The spindle of a small rotary table runs in a ball bearing in the underside of its base. This part keeps the bearing on the spindle. Distances count downwards from the bearing's lower face.

- The 15 mm spindle ends flush with that face and has an M5 thread, 10 mm deep, on its axis.
- The bearing's inner ring, 15 to 20.4 mm across, is pushed off the spindle with 550 N and must be held.
- The part turns with the spindle. It must clear the outer ring, which begins at 27 mm across, and the seal between the rings, set back 0.3 mm.
- The milling machine's bed lies 6 mm below the face and must not be touched.
- Oil and coolant reach it.
- 1,500 are needed a year.

Height decides this part: 550 N must pass from the inner ring into the spindle within 6 mm. It is a plain disc, turned from free-cutting steel bar and blackened, with one countersunk M5 screw through its middle.

At 22 mm across it covers the whole face of the 20.4 mm ring and stays (27 − 22) / 2 = 2.5 mm clear of the outer one. It is 5 mm thick, which leaves 1 mm above the machine's bed.

The screw's head sinks into a 90 degree countersink, 11.2 mm across. A cap head is 5 mm high; standing on the disc, it would leave only 1 mm for the steel and nothing for clearance. The bearing's push loads the screw with 550 N / 14.2 mm² = 39 MPa, besides its tightening.

The model, in OpenSCAD:

```openscad
// Flange, drawn upside down: z = -5 lies against the bearing,
// z = 0 is the underside, where the screw's head sinks in.

$fn = 96;

EDGE = 0.5;  // broken edges
CLEAR = 5.5;  // M5 clearance
FLANGE_D = 22;
FLANGE_T = 5;
FLANGE_SINK = 11.2;
eps = 0.01;

// A turned disc between two heights, its top edge broken.
module disc(d, z0, z1) {
    rotate_extrude()
        polygon([
            [0, z0],
            [d / 2, z0],
            [d / 2, z1 - EDGE],
            [d / 2 - EDGE, z1],
            [0, z1]
        ]);
}

// A through hole with a 90 degree countersink, down from z = 0.
module countersunk_hole(d, sink, depth) {
    translate([0, 0, -depth - eps])
        cylinder(d = d, h = depth + 2 * eps);
    translate([0, 0, -sink / 2])
        cylinder(r1 = 0, r2 = sink / 2 + eps, h = sink / 2 + eps);
}

difference() {
    disc(FLANGE_D, -FLANGE_T, 0);
    countersunk_hole(CLEAR, FLANGE_SINK, FLANGE_T);
}
```
